- The left front leg of a toy spider. It sweeps for show and carries no weight in normal use.
- Datum: its pivot post's axis and the floor, z up, x toward the toe. The toe tip is at x 82, about 6 mm up; the knee is at (35, 18), z 41.
- Post: 3.6 mm across, from z 26.9, on a 6.2 mm shoulder. A fixed plate lies above at z 34.55.
- A drive pin, 3.2 mm across and up to z 28.6, stands at (-3.7, -8.2). It moves 0.95 mm each way, square to its arm. Its carrier, the slide bar, has its top at z 26.7.
- Fixed stops stand 14.1 mm from the post, beyond the pin, with faces 3.46 mm to each side of that line, and rise from z 24.9 to at least 27.9. They must catch the leg at 8 degrees. They and the shoulder stand on a fixed deck, whose top is at z 24.9 and which ends 3.2 mm from the post toward the arch.
- The leg leaves the body at (7.5, 4.3), heading 26 degrees, through an arch 12.6 mm wide from z 14 to 32.2.
- Load: 10 N upward at the toe.
- It should look jointed and hairy, indoors.
- 100,000 a year.

The root decides this leg: all the toe's load passes through an arch 12.6 mm wide. I mould it in ABS as one piece, since working knees would add weak points to a leg that only needs to look jointed. Five segments with upright steps between them give that look and still leave the mould.

Underneath it is an open channel with 1.3 mm ribs at the joints, which avoids thick sections. The 8.6 mm hub is 7.5 mm high and leaves 0.15 mm under the fixed plate. Outboard of the post the root deepens into a heel that reaches down to the neck. I estimate 64 mm³ of section modulus at the throat, and the toe lies 65 mm beyond it along the root's own heading, so 10 N x 65 mm / 64 = 10 MPa in bending. The toe also lies 41 mm to the side of that heading, which twists the throat by 410 N mm. The section is open below, with walls up to 3 mm thick and a torsion constant of about 100 mm⁴, so this adds 410 x 3 / 100 = 12 MPa of shear. Together they equal √(10² + 3 x 12²) = 23 MPa, below ABS's yield of about 40; notches will see more.

Inboard, a slotted lever takes the drive pin with about 0.15 mm of play, and a 3 mm wide tail runs on to the stops. The hair is shallow V-grooves, left out along the widest line, where they would lock in the mould.

The model, in CadQuery:

```python
"""Left leg one."""

import cadquery as cq
import math

DRAFT = 0.7
HAIR_DEEP = 0.36
HAIR_LEAST = 0.14
HAIR_WIDE = 0.9
PIVOT = (20.3, -12)
SPINE = [(27.3, -17.1, 22.5), (35.8, -24.2, 24), (51.5, -36.9, 41), (58.6, -57.2, 31.3), (58, -74.6, 17.1), (54, -87.2, 6.6)]
SEGMENTS = [
    [(0, 4.1, 7.8, 0), (0.25, 4.3, 7.8, -0.3), (0.5, 4.7, 8.1, -0.5), (0.75, 5.2, 8.6, -0.4), (1, 5.5, 9.3, 0)],  # collar
    [(0, 5, 8.4, 0), (0.22, 5.7, 8.9, 0), (0.45, 6.1, 9.3, 0.5), (0.66, 6.3, 9.4, 1.3), (0.84, 6.6, 9.2, 1.6), (1, 6.8, 8.7, 0)],  # thigh
    [(0, 6.3, 8, 0), (0.25, 6.4, 8, 1.8), (0.5, 6.6, 8, 2.1), (0.75, 6.5, 8, 1.4), (1, 6.7, 8.4, 0)],  # shin
    [(0, 5.6, 7.2, 0), (0.25, 5.7, 7.2, 0.2), (0.5, 5.7, 7.1, 0.3), (0.75, 5.6, 6.9, 0.1), (1, 5.5, 6.8, 0)],  # lower shin
    [(0, 4.6, 5.8, 0), (0.3, 5, 5.7, -0.4), (0.62, 4.5, 4.8, -0.7), (0.88, 2.9, 2.9, -0.5), (1, 0.8, 0.8, -0.5)],  # toe
]
OVAL = [(0.83, -0.82), (0.94, -0.42), (1, 0), (0.91, 0.4), (0.72, 0.75), (0.39, 0.94), (0, 1)]  # half of a leg's section
TOE_TIP = [(0.42, -0.9), (0.86, -0.5)]  # the sole narrows at the tip
LEG_WALL, LEG_RIB = 1.7, 1.3  # legs are ribbed channels, open underneath
DECK = (23.6, 24.9)
BAR = (25, 26.7)
TANG = (26.9, 34.4)
LEVER = 9
PLAY = 0.15
POST_D, HUB_D, SHOULDER_D = 3.6, 8.6, 6.2
HEEL = [(2, TANG[0]), (4.9, 24.1)]
CREST, HEEL_Z = 3.1, 16.3
SLOT_ROOF = 30.5  # the top of the slot under the root
SHOULDER_ROOM = 0.25  # the heel reaches round its post's shoulder, so far off
TAIL_X = 6.2
TAIL_W = 3
BAR_PIN_D = 3.2
BAR_PIN_TOP = 28.6
LEVER_D = 6.3


def lean(height, angle=DRAFT):
    return abs(height) * math.tan(math.radians(angle))


def post(x, y, z0, z1, d, angle=DRAFT):
    """A round boss or core pin, d across at z0, that narrows toward z1 (widens, if the angle is negative)."""
    return cq.Solid.makeCone(d / 2, d / 2 - lean(z1 - z0, angle), abs(z1 - z0), cq.Vector(x, y, z0), cq.Vector(0, 0, z1 - z0))


def heading_of(a, b):
    return math.degrees(math.atan2(b[1] - a[1], b[0] - a[0]))


def turned(x, y, z, angle):
    """A point turned about the z axis."""
    c, s = math.cos(math.radians(angle)), math.sin(math.radians(angle))
    return cq.Vector(x * c - y * s, x * s + y * c, z)


def rolls(seed):
    """Random shares from 0 to 1, by the Mersenne twister (MT19937)."""
    full, words = 0xFFFFFFFF, [19650218]
    for i in range(1, 624):
        words.append((1812433253 * (words[-1] ^ (words[-1] >> 30)) + i) & full)
    for i in (*range(1, 624), 1):
        words[i] = ((words[i] ^ ((words[i - 1] ^ (words[i - 1] >> 30)) * 1664525)) + seed) & full
        if i == 623:
            words[0] = words[623]
    for i in (*range(2, 624), 1):
        words[i] = ((words[i] ^ ((words[i - 1] ^ (words[i - 1] >> 30)) * 1566083941)) - i) & full
        if i == 623:
            words[0] = words[623]
    words[0] = 0x80000000

    def tempered(y):
        y ^= y >> 11
        y ^= (y << 7) & 0x9D2C5680
        y ^= (y << 15) & 0xEFC60000
        return y ^ (y >> 18)

    while True:
        for i in range(624):
            y = (words[i] & 0x80000000) | (words[(i + 1) % 624] & 0x7FFFFFFF)
            words[i] = words[(i + 397) % 624] ^ (y >> 1) ^ ((y & 1) * 0x9908B0DF)
        for i in range(0, 624, 2):
            yield ((tempered(words[i]) >> 5) * 67108864 + (tempered(words[i + 1]) >> 6)) / 9007199254740992


def groove(normal, along, pull, margin, flattest=88):
    """A hair's depth, and the ways from its keel up its two flanks. On a steep face one flank is laid back, and the groove is shallower, so that it draws upward (pull 1) or downward (-1)."""
    side, ways, deep = normal.cross(along), [], HAIR_DEEP
    for sign in (1, -1):
        tilts = [math.radians(a) for a in range(48, flattest + 1, 2)]
        tilt = next((t for t in tilts if pull * (normal * math.sin(t) - side * (sign * math.cos(t))).z > margin), None)
        if tilt is None:
            return None
        ways.append(normal + side * (sign * math.tan(tilt)))
        deep = min(deep, max(0.9 * HAIR_WIDE / math.tan(tilt), HAIR_LEAST))
    return deep, ways


def limb_hair(limb, lanes, spans, seed):
    """Cutters for the hair along a lofted limb: pointed grooves in staggered lanes. Lanes are shares of its girth, spans of its length. It has only those whose four facets all draw."""
    skin, dice, cutters = max(limb.Faces(), key=lambda f: f.Area()), rolls(seed), []
    u0, u1, v0, v1 = skin._uvBounds()
    uniform = lambda low, high: low + (high - low) * next(dice)
    skin_at = lambda u, v: skin.normalAt(u0 + u * (u1 - u0), v0 + v * (v1 - v0))
    for i, u in enumerate(lanes):
        stagger = (-1) ** i * uniform(0.22, 0.42) * (spans[1] - spans[0])
        ends = [spans[0] + uniform(0, 0.05), *(v + stagger for v in spans[1:-1]), spans[-1] - uniform(0, 0.05)]
        for start, end in zip(ends, ends[1:]):
            drift, middle = uniform(-0.005, 0.005), (start + end) / 2
            for share in (1, 0.85, 0.7, 0.55, 0.4):  # hairs are shorter where the skin curves more
                half = share * (middle - start - 0.01)
                marks = [(u - drift, middle - half), (u, middle), (u + drift, middle + half)]
                (na, a), (normal, m), (nb, b) = [skin_at(*p) for p in marks]
                bulge = (m - (a + b) * 0.5).dot(normal)
                if bulge < 0.3:
                    break
            along = (b - a - normal * (b - a).dot(normal)).normalized()
            pull, sides = math.copysign(1, normal.z), [(0, 2, 3), (0, 4, 2), (1, 3, 2), (1, 2, 4), (0, 3, 4), (1, 4, 3)]
            for deep, ways in filter(None, (groove(normal, along, pull, margin) for margin in (0.02, 0.05, 0.08, 0.12))):
                keel, high = m - normal * deep, deep + abs(bulge) + 0.15
                points = [a + na * 0.05, b + nb * 0.05, keel, *(keel + way * high for way in ways)]
                facets = [(points[j] - points[i]).cross(points[k] - points[i]).normalized() for i, j, k in sides[:4]]
                if all(pull * facet.z * math.copysign(1, facet.dot(normal)) > lean(1, 1) for facet in facets):
                    faces = [cq.Face.makeFromWires(cq.Wire.makePolygon([points[k] for k in side], close=True)) for side in sides]
                    cutters.append(cq.Solid.makeSolid(cq.Shell.makeShell(faces)))
                    break
    return cutters


def spread(first, last, count):
    return [first + (last - first) * i / (count - 1) for i in range(count)]


def leg_heading():
    """A leg's own origin is on its post, with x toward the toe: this far from +x at mid stroke."""
    return heading_of(PIVOT, SPINE[-1])


def leg_station(k, t):
    """Plane, half width and half height of segment k, at the share t of its length."""
    joints = [turned(x - PIVOT[0], y - PIVOT[1], z, -leg_heading()) for x, y, z in SPINE]
    runs = [heading_of(a.toTuple(), b.toTuple()) for a, b in zip(joints, joints[1:])]
    mitres = [heading_of((0, 0), joints[0].toTuple()), runs[0], *((a + b) / 2 for a, b in zip(runs[1:], runs[2:])), runs[-1]]
    a, b = next((a, b) for a, b in zip(SEGMENTS[k], SEGMENTS[k][1:]) if t <= b[0])
    _, wide, high, lift = (p + (q - p) * (t - a[0]) / (b[0] - a[0]) for p, q in zip(a, b))
    out = turned(1, 0, 0, mitres[k] + (mitres[k + 1] - mitres[k]) * t)
    tilt = lean(1, 2) if (k, t) == (0, 0) else 0  # draft on the neck's end
    origin = joints[k] + (joints[k + 1] - joints[k]) * t + cq.Vector(0, 0, lift)
    return cq.Plane(origin, cq.Vector(-out.y, out.x, 0), out + cq.Vector(0, 0, tilt)), wide, high


def leg_oval(k, t):
    blend = t ** 3 if k == len(SEGMENTS) - 1 else 0
    return [(u + (a - u) * blend, v + (b - v) * blend) for (u, v), (a, b) in zip(OVAL, TOE_TIP)] + OVAL[len(TOE_TIP):]


def leg_section(k, t):
    (plane, wide, high), half = leg_station(k, t), leg_oval(k, t)
    points = [plane.toWorldCoords((u * wide, v * high)) for u, v in half + [(-u, v) for u, v in half[-2::-1]]]
    return cq.Wire.assembleEdges([cq.Edge.makeSpline(points, parameters=list(range(len(points)))), cq.Edge.makeLine(points[-1], points[0])])


def leg_channel(k):
    """The pocket under one segment; a rib stays at each joint."""
    length = math.dist(*(p[:2] for p in SPINE[k:k + 2]))
    first, last = (LEG_RIB if k == 0 else LEG_RIB / 2) / length, 0.75 if k == 4 else 1 - LEG_RIB / 2 / length
    wires = []
    for t, draft in zip(spread(first, last, 5), (-1, 0, 0, 0, 1)):
        plane, wide, high = leg_station(k, t)
        plane = cq.Plane(plane.origin, plane.xDir, plane.zDir + cq.Vector(0, 0, lean(1, draft)))
        half, top = wide * leg_oval(k, t)[0][0] - 0.85, high - LEG_WALL * 1.25
        flank = [(half + lean(high + 3, 1.2), -high - 3), (half, -0.15 * top)]
        crown = [flank[1], (0.9 * half, 0.42 * top), (0.55 * half, 0.86 * top), (0, top)]
        at = lambda points: [plane.toWorldCoords(p) for p in points]
        left, right = at(flank), at([(-u, v) for u, v in flank])
        tangents = [(left[1] - left[0]).normalized(), (right[0] - right[1]).normalized()]
        vault = cq.Edge.makeSpline(at(crown + [(-u, v) for u, v in crown[-2::-1]]), tangents=tangents, scale=False)
        wires.append(cq.Wire.assembleEdges([cq.Edge.makeLine(*left), vault, cq.Edge.makeLine(*right[::-1]), cq.Edge.makeLine(right[0], left[0])]))
    return cq.Solid.makeLoft(wires)


def leg_segment(k):
    return cq.Solid.makeLoft([leg_section(k, row[0]) for row in SEGMENTS[k]])


def root_heading():
    return heading_of(PIVOT, SPINE[0])


def root_length():
    return math.dist(PIVOT, SPINE[0][:2])


def root_section(along, half):
    """A section of the leg's root, so far from the post toward the neck. Half lists (half width, z), or (half width, z, further along), from bottom to top."""
    turn = root_heading() - leg_heading()
    points = [turned(along + sum(more), way * wide, z, turn) for way in (1, -1) for wide, z, *more in half[::way]]
    return cq.Wire.makePolygon(points, close=True)


def under_root():
    """All that lies under the leg's root: it is flat over the slide bar, then its heel slopes down to the neck."""
    end = root_length() - 0.2
    return cq.Solid.makeLoft([root_section(along, [(70, -20), (70, z)]) for along, z in ((-70, TANG[0]), *HEEL, (end, HEEL_Z - 0.1))], True)


def inboard(far):
    """A point so far inboard of the post, in the leg's own frame."""
    return turned(-far, 0, 0, -leg_heading())


def inboard_plane(z):
    """A level workplane on the post's axis, with x inboard."""
    return cq.Workplane(cq.Plane(cq.Vector(0, 0, z), inboard(1), cq.Vector(0, 0, 1)))


def tail_length():
    return PIVOT[0] - TAIL_X


def leg_tang():
    """The root inside the body: the hub, a strap and heel that run into the neck, and a tail with a foot, which is also the lever"""
    neck, level, top, half, tail = root_length(), SPINE[0][2], TANG[1], HUB_D / 2 - 0.4, tail_length()
    square = [(3.3, HEEL_Z), (half, level), (half - 0.1, top - 4), (half - 0.5, top - 1.8), (half - 1.8, top - 0.1)]
    arched = lambda more: [(3.3 + more, HEEL_Z - more), (4.15 + more, level), (3.95 + more, 26), (3.05 + more, 28.7 + more), (1.2, 30.5 + more)]
    rows = [(0, square), (CREST, square), (CREST + 3.1, arched(0)), (neck + 0.1, arched(0)), (neck + 1.2, arched(-0.4))]
    outline = (
        cq.Sketch()
        .push([(tail / 2, 0)])
        .slot(tail, TAIL_W)
        .reset()
        .push([(LEVER / 2 + 0.5, 0)])
        .slot(LEVER - 1, LEVER_D)
        .reset()
        .clean()
    )
    lever = inboard_plane(TANG[0]).placeSketch(outline).extrude(top - TANG[0], taper=DRAFT)
    hub = (
        cq.Workplane("XZ")
        .polyline([(0, TANG[0]), (HUB_D / 2, TANG[0]), (HUB_D / 2 - 0.1, top - 1), (HUB_D / 2 - 0.9, top), (0, top)])
        .close()
        .revolve(360, (0, 0, 0), (0, 1, 0))
    )
    strap = cq.Solid.makeLoft([root_section(*row) for row in rows], True).cut(under_root())
    tip = inboard(tail)
    foot = post(tip.x, tip.y, TANG[0], DECK[1] + 0.05, TAIL_W - 0.2)
    return lever.union(hub).val().fuse(strap, foot).clean()


def leg_cores():
    """All that is hollow under the leg: the channels, the room for its post and shoulder, and the slots in root and lever. The slide bar's pin works in the lever's slot, and the root's slot only thins the section."""
    half, start, end = 1.1, HUB_D / 2 - 0.2, root_length() + 0.1
    roof = lambda along: max(BAR_PIN_TOP + 0.2, SLOT_ROOF - max(along - CREST, 0))
    section = lambda along, way: root_section(along, [(half + lean(BAR[1] - 14), 14, way * lean(roof(along) - 14)), (half - lean(roof(along) - BAR[1]), roof(along))])
    bend = CREST + SLOT_ROOF - BAR_PIN_TOP - 0.2
    root_slot = cq.Solid.makeLoft([section(start, -1), section(bend, 0), section(end, 1)], True)
    slot_w = BAR_PIN_D + PLAY + 0.03
    lever_slot = (
        inboard_plane(TANG[0] - 0.5)
        .center(LEVER - 1.5, 0)
        .slot2D(2 * (1.5 + 0.15) + slot_w, slot_w)
        .extrude(TANG[1] - TANG[0] - 1.7, taper=DRAFT)
    )
    return [
        *(leg_channel(k) for k in range(len(SEGMENTS))),
        post(0, 0, TANG[0], TANG[1], POST_D + PLAY),
        root_slot,
        lever_slot.val(),
        post(0, 0, TANG[0], DECK[1], SHOULDER_D + 2 * SHOULDER_ROOM, -DRAFT),
    ]


def leg_solid():
    """The leg before it is cored out: five segments with their hair, and the tang."""
    hair = [(spread(0.25, 0.75, 7), (0.35, 0.97)), (spread(0.24, 0.76, 11), (0.04, 0.4, 0.74, 0.99)), (spread(0.24, 0.76, 11), (0.02, 0.3, 0.63, 0.97)),
            (spread(0.24, 0.76, 10), (0.04, 0.5, 0.97)), (spread(0.25, 0.75, 8), (0.04, 0.44, 0.84))]
    flanks = [u for lane in (0.04, 0.1, 0.205) for u in (lane, 1 - lane)]
    leg = None
    for k, (lanes, spans) in enumerate(hair):
        segment = leg_segment(k)
        streaks = limb_hair(segment, flanks, (0.08, 0.62) if k == 4 else (0.06, 0.5, 0.94), k) if k else []
        hairy = segment.cut(*limb_hair(segment, lanes, spans, 10 + k), *streaks)
        leg = leg.fuse(hairy) if leg else hairy
    return leg.fuse(leg_tang())


def make_left_leg():
    return leg_solid().cut(*leg_cores())


result = cq.Workplane(obj=make_left_leg())
```
